A lift mast's guide rollers run on steel stubs inside U-shaped channels. The rollers take fore-and-aft loads only. This part sits on the stub's end and takes the sideways ones against the channel's web.

- Stub end: 35 mm in diameter, flat, with a central bore 20 mm wide and 8 mm deep.
- The web is 5 mm from the stub's end. Shims of 20 x 28 mm, 1 mm thick in all, lie on the stub's end under the part. Side play should then be 0.5 mm.
- The roller's outer ring turns from 51 mm diameter outward, flush with the stub's end. Don't touch it.
- Side force: up to 5 kN, sliding at up to 70 mm/s, in strokes of 800 mm, on painted or bare steel with some grease.
- It must come out by hand tools, so that the shims can be changed.

Make 1,600 a year.

Acetal slides on steel with little grease and wears in place of the channel. The part is a mushroom turned from rod in one chucking.

Its head is 3.5 thick: 5 to the web, less 1 of shims and 0.5 of play. The diameter is 44, which stays 3.5 clear of the turning ring all round. That gives about 1,450 mm² of face, but the shims back only its middle 28, and the thin rim bends away from the load. So only the 620 mm² over the shims count: 5 kN presses there with 8 MPa, and on the shims' own 300 mm² with 17, far below acetal's yield of about 65. At 70 mm/s, 8 MPa would be too much for acetal that ran dry and without pause; here it slides on grease, along cool steel, for some 11 s a stroke.

The stem is 20.08 in a 20 bore, a light press that holds without glue or screw and can be prised out for new shims. It is 8 long; the shims lift it by 1, so it never bottoms before the head seats. The edges are chamfered 0.5, which leads the stem into its bore and keeps the head from scraping paint off the web.

CAD program (build123d, mm):

```python
"""Thrust pad. z = 0 is the stem's inner end; the stub's end lies at z = 7, and the head looks up at the web."""

import math
from functools import cache
from build123d import *

PAD_T = 3.5


def sin(a):
    return math.sin(math.radians(a))


def tan(a):
    return math.tan(math.radians(a))


def outline(points):
    """A polygon; a third number rounds that corner."""
    corners, edges = [], []
    for before, (u, v, *radius), after in zip(points[-1:] + points[:-1], points, points[1:] + points[:1]):
        p = Vector(u, v)
        if radius:
            a, b = (Vector(before[:2]) - p).normalized(), (Vector(after[:2]) - p).normalized()
            half, r = a.get_angle(b) / 2, radius[0]
            corners.append((p + a * (r / tan(half)), p + (a + b).normalized() * (r / sin(half) - r), p + b * (r / tan(half))))
        else:
            corners.append((p,))
    for corner, following in zip(corners, corners[1:] + corners[:1]):
        if len(corner) == 3:
            edges.append(Edge.make_three_point_arc(*corner))
        if (following[0] - corner[-1]).length > 1e-6:
            edges.append(Edge.make_line(corner[-1], following[0]))
    with BuildSketch() as sketch:
        add(Face(Wire(edges)))
    return sketch.sketch


def contour(steps, edge, inside=False):
    """(radius, z) along steps of (diameter, length) from z = 0, each outside corner chamfered."""
    points, z, way = [], 0, 1 if inside else -1
    for k, (d, length) in enumerate(steps):
        free = [not 0 <= j < len(steps) or way * (steps[j][0] - d) > 2 * edge for j in (k - 1, k + 1)]
        points += [(d / 2 + way * edge, z), (d / 2, z + edge)] if free[0] and d else [(d / 2, z)]
        z += length
        points += [(d / 2, z - edge), (d / 2 + way * edge, z)] if free[1] and d else [(d / 2, z)]
    return points


def turned(outer, inner=None, edge=0.5):
    """A round body about z."""
    inner = inner or [(0, sum(length for _, length in outer))]
    revolve(Plane.XZ * outline(contour(outer, edge) + contour(inner, edge, True)[::-1]), Axis.Z)


PAD_SEAT = (20, 8)
THRUST_PAD = dict(outer=[(PAD_SEAT[0] + 0.08, PAD_SEAT[1]), (44, PAD_T)])


@cache
def make_thrust_pad():
    with BuildPart() as pad:
        turned(**THRUST_PAD)
    return pad.part


result = make_thrust_pad()
```
